Please design the ring-shaped middle housing of a gear pump. Two gears turn in it, and a cover closes each end.

Take the rear end face as z = 0, x = y = 0 midway between the gears, inlet toward -x.

- Gears: 38 mm across, 37.8 wide, axes at (0, ±16), drive gear below. Tip clearance 0.02 to 0.05.
- A 4 mm side plate at each end, following the gears' outline. Total end float 0.05 to 0.25.
- Each plate has a lug of 2.5 mm radius, centred at (18.1, -10.1) at the rear and (18.1, 10.1) at the front. It must enter only there, so that a wrongly fitted plate stands proud.
- Cover passages: 20 mm at (-21, 0), 15 mm at (21, 0).
- M10 tie bolts at (±27.5, ±35).
- Dowels through both joints: 8 mm at (29.5, ±22), 6 mm at (16.5, ±39).

The oil reaches 210 bar and 80 °C. Mass counts. We build 4,000 pumps a year, with one body each.

Everything but the plate lugs runs straight through, so I saw the body from a hollow 6061-T6 extrusion. It is faced and pocketed at both ends; the gear bores and dowel holes are then finished in one holding, which keeps them true to each other.

Length is 37.8 + 2 x 4 + 0.2 = 46 mm. The bores are 38.06 mm, giving 0.03 at the tips.

Outside it measures 84 x 104 mm. On the line of the ports, the walls are 11 mm at the inlet and 13.5 at the outlet. Even with 21 MPa across the whole 59.5 mm opening, their mean stress is 59.5 x 21 / 24.5 = 51 MPa. The dowel holes will be higher and need testing.

Each lug gets a pocket 10 mm across and 4 deep, one plunge of an end mill. It stops 0.1 mm short of the gear's side. The dowel holes, 8.02 and 6.02 mm, pass right through, so one pin locates both covers.

CAD program (CadQuery, mm):

```python
"""Centre body."""

import math

import cadquery as cq

MODULE = 3
TEETH = 10
SHIFT = 0.4
CENTRES = 32
TIP_CUT = 0.2
GEAR_D = MODULE * (TEETH + 2 + 2 * SHIFT) - 2 * TIP_CUT
AXES = [(0, -CENTRES / 2), (0, CENTRES / 2)]
DRIVE = AXES[0]
BODY_L, BODY_W, BODY_H, BODY_CROWN, SIDE_CROWN, CORNER_R = 46, 84, 104, 78, 240, 12
BOLT_X = 27.5
BOLT_Y = 35
BOLT_HOLE = 11
BOLTS = [(sx * BOLT_X, sy * BOLT_Y) for sy in (-1, 1) for sx in (-1, 1)]
CHAMBER_D = GEAR_D + 0.06
PASSAGE_X, INLET_D, OUTLET_D = 21, 20, 15
DOWEL_D, DOWELS = 8, [(29.5, side * 22) for side in (-1, 1)]  # on the outlet side, where the body's thrust of 16 kN a joint arises
SMALL_DOWEL_D, SMALL_DOWELS = 6, [(16.5, side * 39) for side in (-1, 1)]  # they carry half as much, and stand 1.5 diameters from the front cover's edge
DOWEL_FIT = 0.02
DOWEL_HOLES = [(DOWEL_D, DOWELS), (SMALL_DOWEL_D, SMALL_DOWELS)]  # diameter, places
PLATE_T = 4
PLATE_D = CHAMBER_D - 0.06
LUG_ANGLE = 18
LUG_POCKET_D, LUG_POCKET_DEPTH = 10, PLATE_T  # one in each end of the body, on the outlet side where the rim doesn't seal; it ends short of the gears


def polar(r, degrees):
    angle = math.radians(degrees)
    return cq.Vector(r * math.cos(angle), r * math.sin(angle))


def barrel(height, crown):
    """The housing's block: four crowned sides with round corners."""
    block = cq.Workplane("XY").rect(2 * BODY_W, 2 * height).extrude(BODY_L)
    for side in (-1, 1):
        block = block.intersect(
            cq.Workplane("XY").moveTo(0, side * (height / 2 - crown)).circle(crown).extrude(BODY_L)
        )
        side_plane = cq.Plane(
            origin=(side * (BODY_W / 2 - SIDE_CROWN), 0, 0), xDir=(0, 1, 0), normal=(0, 0, 1)
        )
        block = block.intersect(cq.Workplane(side_plane).circle(SIDE_CROWN).extrude(BODY_L))
    return block.edges("|Z").fillet(CORNER_R)


def chamber():
    """Both gear bores, with the suction and discharge spaces."""
    space = cq.Workplane("XY")
    for x, y in AXES:
        space = space.union(cq.Workplane("XY").moveTo(x, y).circle(CHAMBER_D / 2).extrude(BODY_L))
    for side, d in ((-1, INLET_D), (1, OUTLET_D)):
        space = space.union(
            cq.Workplane("XY")
            .pushPoints([(side * PASSAGE_X / 2, 0)])
            .slot2D(PASSAGE_X + d, d)
            .extrude(BODY_L)
        )
    return space


def lug_centre():
    return cq.Vector(*DRIVE) + polar(PLATE_D / 2, LUG_ANGLE)


body = barrel(BODY_H, BODY_CROWN).cut(chamber())
body = body.cut(cq.Workplane("XY").pushPoints(BOLTS).circle(BOLT_HOLE / 2).extrude(BODY_L))
for d, places in DOWEL_HOLES:
    body = body.cut(
        cq.Workplane("XY").pushPoints(places).circle((d + DOWEL_FIT) / 2).extrude(BODY_L)
    )

lug = lug_centre()
for z, y, depth in ((0, lug.y, LUG_POCKET_DEPTH), (BODY_L, -lug.y, -LUG_POCKET_DEPTH)):
    body = body.cut(
        cq.Workplane("XY", origin=(lug.x, y, z)).circle(LUG_POCKET_D / 2).extrude(depth)
    )

result = body
```
